An endless steel belt carries chips out of a lathe and lets the coolant fall through. It is made of equal plates, hinged to each other on cross axles; this is the plate.

- Axles: 8 mm thick, 38.1 mm apart. Each is shared with the next plate, which is the same part.
- Side walls on the belt stand 349 mm apart; the plate lies between them.
- The joints fold up to 73° toward the inside of the loop.
- The side walls and the links outside them carry the belt's pull. The plate must leave it to them, though axle distances vary by 0.3 mm.
- Every eighth plate carries an upright bar across its middle, 330 mm long, 5 mm thick and 25 mm high, welded on.
- Load: about 21 N of chips. In a jam 2 kN pushes lengthways at the bar's tip; the hinges must still turn afterwards.
- Chips should stay on top. Emulsion wets everything.
- 20,800 a year.

At 20,800 a year a progressive die pays, and it can form plate and hinge from one sheet. I use 2 mm DC01, soft enough to curl round an 8.4 mm bore and easy to weld.

The plate is 348 mm wide, 0.5 mm clear of each wall. Fourteen tabs, 24.3 mm wide, curl round the axles, by turns at the front and rear edge, so equal plates mesh. Gaps of 0.6 mm between knuckles and 1.9 mm between knuckle and web let coolant through and hold back all but fine chips.

The bores have 0.4 mm of play on the axles, so the walls and links take the pull first.

The web is flat for 21.9 mm, room for the bar and its welds. In a jam the bar tips the plate, and each axle holds 2,000 x 25.4/38.1 = 1.3 kN up or down. One axle may also take the whole 2 kN push, which makes 2.4 kN. Its seven tabs are loaded most in their curls, 5.2 mm from the axle's middle: that bends 170 x 2²/6 = 113 mm³ with 2,400 x 5.2/113 = 110 MPa, and pulls 340 mm² with 7 MPa more. DC01 yields at 140 MPa or above, so the tabs would bear a push that all seven shared evenly. They don't: the axles are held only at the walls and bend away between them, while the bar keeps the plate stiff, so the outermost tabs take most. With half the 2.4 kN on one tab at each end, its curl sees 1,200 x 5.2/16.2 = 385 MPa, and yields. A push near one end of the bar loads that end's tab harder still. The set this leaves, and whether the hinges still turn, must be tested before the die is made; if they bind, the plate needs a stronger sheet.

CAD program (CadQuery, mm):

```python
"""Hinge plate. A narrow web whose tabs rise and curl round the axles, by turns at the leading and the trailing edge."""

import math
import cadquery as cq

PITCH = 38.1
KNUCKLE_BORE = 8.4
PLATE_T = 2
KNUCKLES, KNUCKLE_STEP, KNUCKLE_GAP, KNUCKLE_RISE, KNUCKLE_CURL = 14, 24.9, 0.6, 60, 300
PLATE_W = KNUCKLES * KNUCKLE_STEP - KNUCKLE_GAP
CURL_R, ROOT_R = (KNUCKLE_BORE + PLATE_T) / 2, 1.5 * PLATE_T  # on the middle of the sheet
RISE_SIN, RISE_COS = math.sin(math.radians(KNUCKLE_RISE)), math.cos(math.radians(KNUCKLE_RISE))
PLATE_EDGE = (CURL_R + ROOT_R) * RISE_SIN + PLATE_T * RISE_COS
PLATE_Z = (CURL_R + ROOT_R) * RISE_COS - ROOT_R - PLATE_T * RISE_SIN


def polar(centre, radius, degrees):
    return (centre[0] + radius * math.cos(math.radians(degrees)), centre[1] + radius * math.sin(math.radians(degrees)))


# centres and angles in the plane of (y, z)
axle = (0, 0)
root = (PLATE_EDGE, PLATE_Z + ROOT_R)
root_end = -90 - KNUCKLE_RISE
root_mid = -90 - KNUCKLE_RISE / 2
curl_start = 90 - KNUCKLE_RISE
curl_mid = curl_start + KNUCKLE_CURL / 2
curl_end = curl_start + KNUCKLE_CURL
root_inner, root_outer = ROOT_R - PLATE_T / 2, ROOT_R + PLATE_T / 2
curl_inner, curl_outer = CURL_R - PLATE_T / 2, CURL_R + PLATE_T / 2

knuckle = (
    cq.Workplane("YZ", origin=(-PLATE_W / 2, 0, 0))
    .moveTo(*polar(root, root_inner, -90))
    .threePointArc(polar(root, root_inner, root_mid), polar(root, root_inner, root_end))
    .lineTo(*polar(axle, curl_outer, curl_start))
    .threePointArc(polar(axle, curl_outer, curl_mid), polar(axle, curl_outer, curl_end))
    .lineTo(*polar(axle, curl_inner, curl_end))
    .threePointArc(polar(axle, curl_inner, curl_mid), polar(axle, curl_inner, curl_start))
    .lineTo(*polar(root, root_outer, root_end))
    .threePointArc(polar(root, root_outer, root_mid), polar(root, root_outer, -90))
    .close()
    .extrude(KNUCKLE_STEP - KNUCKLE_GAP)
)

part = cq.Workplane("XY", origin=(0, PITCH / 2, PLATE_Z)).box(PLATE_W, PITCH - 2 * PLATE_EDGE, PLATE_T)
for k in range(0, KNUCKLES, 2):
    leading = knuckle.translate((k * KNUCKLE_STEP, 0, 0))
    # half a turn about the middle of the plate brings a leading tab into a gap of the trailing edge
    trailing = leading.rotate((0, PITCH / 2, 0), (0, PITCH / 2, 1), 180)
    part = part.union(leading).union(trailing)

result = part
```
